Locking pins on a roof anchor hang on cords so that they can't be dropped, and this small piece ties a cord to the anchor's tube. It lies on a flat steel face with a tapped M5 hole, the datum, whose screw has a flange 11.8 mm across. A loop of 2.5 mm shock cord must pass through the piece and behind it without being pinched or cut. Allow for a 100 N tug. Along the tube, 29 mm from the screw, stands a nail with a collar about 9 mm across, which must stay clear. The anchor is left out in the rain, and each carries three of these, 9,000 a year.

The cord needs a gap behind the hole, so the tab lies flat under the screw and then bends 25 degrees away from the face. At the middle of the cord hole that leaves 3.5 mm behind it, enough for the 2.5 mm cord.

The bend is centred 7.5 mm from the screw, just clear of its flange. The tab ends 22.9 mm from the screw, and the nail's collar begins at 24.5.

I use 304 stainless, 16 mm wide and 2 mm thick, because cord rubbing on a painted edge would soon bare it to rust. The loop goes round the tab's end, so a tug away from the face bears there too. All 100 N at that end, 18 mm from the screw's flange, gives 1,800 / 10.7 = 168 MPa, against about 210 at yield.

The holes are 5.5 mm for the screw and 6.5 mm for the cord, and the corners are rounded to 4 mm. At this volume a progressive die pierces, bends and crops it, and tumbling takes off the edges that would cut the cord.

The model, in CadQuery:

```python
"""Tether tab."""

from math import cos, radians, sin, tan
import cadquery as cq

TAB_W = 16
TAB_T = 2
TAB_R = 4
TAB_HEEL = 8  # behind the screw
TAB_BEND_AT = 7.5
TAB_TOE = 16.5  # beyond the bend
TAB_ANGLE = 25  # lets the cord pass behind the tab
TAB_BEND_R = 2
TAB_SCREW_HOLE = 5.5
TAB_CORD_HOLE = 6.5
TAB_CORD_AT = 8  # beyond the bend


def step(point, length, angle):
    return point[0] + length * cos(radians(angle)), point[1] + length * sin(radians(angle))


TAB_TOE_END = step((TAB_BEND_AT, TAB_T / 2), TAB_TOE, TAB_ANGLE)
TAB_MITRE = TAB_T / 2 * tan(radians(TAB_ANGLE / 2))
TAB_TOE_PLANE = cq.Plane(
    origin=(TAB_BEND_AT, 0, TAB_T / 2),
    xDir=(cos(radians(TAB_ANGLE)), 0, sin(radians(TAB_ANGLE))),
    normal=(-sin(radians(TAB_ANGLE)), 0, cos(radians(TAB_ANGLE))),
)

tab = (
    cq.Workplane("XZ")
    .polyline(
        [
            (-TAB_HEEL, 0),
            (TAB_BEND_AT + TAB_MITRE, 0),
            step(TAB_TOE_END, TAB_T / 2, TAB_ANGLE - 90),
            step(TAB_TOE_END, TAB_T / 2, TAB_ANGLE + 90),
            (TAB_BEND_AT - TAB_MITRE, TAB_T),
            (-TAB_HEEL, TAB_T),
        ]
    )
    .close()
    .extrude(TAB_W / 2, both=True)
)

# the bend, outside and inside
tab = tab.edges(cq.selectors.NearestToPointSelector((TAB_BEND_AT + TAB_MITRE, 0, 0))).fillet(TAB_BEND_R + TAB_T)
tab = tab.edges(cq.selectors.NearestToPointSelector((TAB_BEND_AT - TAB_MITRE, 0, TAB_T))).fillet(TAB_BEND_R)

# corners of the heel and the toe
tab = tab.faces("<X or >X").edges("not |Y").fillet(TAB_R)

screw_hole = cq.Workplane("XY").circle(TAB_SCREW_HOLE / 2).extrude(TAB_T)
cord_hole = (
    cq.Workplane(TAB_TOE_PLANE)
    .center(TAB_CORD_AT, 0)
    .circle(TAB_CORD_HOLE / 2)
    .extrude(TAB_T, both=True)
)

result = tab.cut(screw_hole).cut(cord_hole)
```
